- The top of a door opening in the back of a machine's sheet metal hood. Two steel doors hang in the opening.
- Datum: x from the hood's middle, depth inward from its outer rear face, z up from the top of the opening.
- At each end it meets the hood's side wall, whose edge is at x ±385. The roof's top is at z 102, and its edge butts against this part from inside.
- Upper door pivots: M5 screws from below at x ±362, depth 10.
- Two magnetic catches hang from it at x ±40. Each has two M3 screws 35 apart, at depth 27.5.
- A 30 x 15 upright is welded under it at x 0, from depth 20.5 to 35.5.
- Each magnet holds with about 40 N. The doors' weight rests on the sill below.
- 200 a year, indoors.

The loads are small: 40 N from each magnet and the sideways pull of the pivots. An angle of 1.5 mm DC01 is enough, laser cut, bent once and welded into the hood.

The upright leg is 102 mm high and closes the back from the opening to the roof. The level leg is 38 mm deep. That carries the pivots at 10 mm and the catches at 27.5 mm, and covers the welded upright, which ends at 35.5 mm.

1.5 mm of steel holds less than two turns of an M5 thread, so the holes are sized for blind rivet nuts: 7 mm for the two pivots and 5 mm for the four catch screws. These can go in after coating, with clean threads.

The part is 770 mm long and butts against the side walls, so the back stays flush.

The model, in build123d:

```python
"""Hood lintel, in the machine's coordinates: the hood's outer rear face lies at y = 790, the top of the opening at z = 1548, and depth runs toward -y."""

import itertools
from build123d import *

UP = (0, 0, 1)
DOWN = (0, 0, -1)
RIGHT = (1, 0, 0)
BACK = (0, 1, 0)
CUT = Mode.SUBTRACT
HANGING = (Align.CENTER, Align.CENTER, Align.MAX)


def pm(half, middle=0):
    """Two places, half to each side of a middle."""
    return (middle - half, middle + half)


def grid(*axes):
    """All points that the given x, y and z values make."""
    return list(itertools.product(*[a if isinstance(a, (tuple, list)) else (a,) for a in axes]))


RIVET_NUT_HOLE = {3: 5, 5: 7}
DEPTH = 790
HEIGHT = 1650
SKIN = 1.5
DOOR_DEEP = 20
DOOR_GAP = 3
DOOR_HEEL = 20
REAR_OPENING = (385, 960, 1548)
CATCH_X, CATCH_PITCH, CATCH_SETBACK = 40, 35, 7.5
CATCH_HOLES_X = [x for middle in pm(CATCH_X) for x in pm(CATCH_PITCH / 2, middle)]
HOOD_REVEAL = 38


def facing(point, way):
    """The place at a point whose z looks along way."""
    return Plane(point, x_dir=(0, 1, 0) if way[0] else (1, 0, 0), z_dir=way).location


def across(axis, at):
    """The sketch plane square to an axis: y, z across X; x, z across Y; x, y across Z."""
    return {"X": Plane.YZ.offset(at), "Y": Plane.XZ.offset(-at), "Z": Plane.XY.offset(at)}[axis]


def pull(sketch, axis, span, mode=Mode.ADD):
    """Extrudes a sketch along an axis, from span[0] to span[1]."""
    extrude(across(axis, min(span)) * sketch, amount=abs(span[1] - span[0]), dir={"X": RIGHT, "Y": BACK, "Z": UP}[axis], mode=mode)


def outline(corners):
    """A sketch through corners (u, v) or (u, v, radius)."""
    with BuildSketch() as sketch:
        Polygon(*[c[:2] for c in corners], align=None)
        for u, v, radius in [c for c in corners if len(c) > 2 and c[2]]:
            fillet(sketch.vertices().sort_by_distance((u, v, 0))[0], radius)
    return sketch.sketch


def folded(points, t, axis, span, radius=None):
    """Folded sheet: one skin runs through the points, the metal lies to its left; the inner radius is one thickness unless given."""
    radius, path = radius or t, [Vector(p) for p in points]
    ways = [(b - a).normalized() for a, b in zip(path, path[1:])]
    near, far = [], []
    for point, before, after in zip(path, [ways[0], *ways], [*ways, ways[-1]]):
        turn = before.cross(after).Z
        other = point + Vector(UP).cross(before + after) * (t / (1 + before.dot(after)))
        radii = (0, 0) if abs(turn) < 1e-9 else (radius + t, radius) if turn > 0 else (radius, radius + t)
        near.append((point.X, point.Y, radii[0]))
        far.append((other.X, other.Y, radii[1]))
    pull(outline(near + far[::-1]), axis, span)


def drilled(points, way, d, depth):
    """Holes from the points, in a face that looks along way."""
    with Locations(*[facing(p, way) for p in points]):
        Cylinder(d / 2, depth, align=HANGING, mode=CUT)


def pivot_x(opening):
    return opening[0] - DOOR_GAP - DOOR_HEEL


def door_pivots(z, way):
    """Holes for the hood doors' pivots, in the flange at z."""
    drilled(grid(pm(pivot_x(REAR_OPENING)), DEPTH - DOOR_DEEP / 2, z), way, RIVET_NUT_HOLE[5], SKIN)


half, _, bottom = REAR_OPENING
with BuildPart() as lintel:
    folded([(DEPTH - HOOD_REVEAL, bottom), (DEPTH, bottom), (DEPTH, HEIGHT)], SKIN, "X", pm(half))
    door_pivots(bottom, DOWN)
    drilled(grid(CATCH_HOLES_X, DEPTH - DOOR_DEEP - CATCH_SETBACK, bottom), DOWN, RIVET_NUT_HOLE[3], SKIN)

result = lintel.part
```
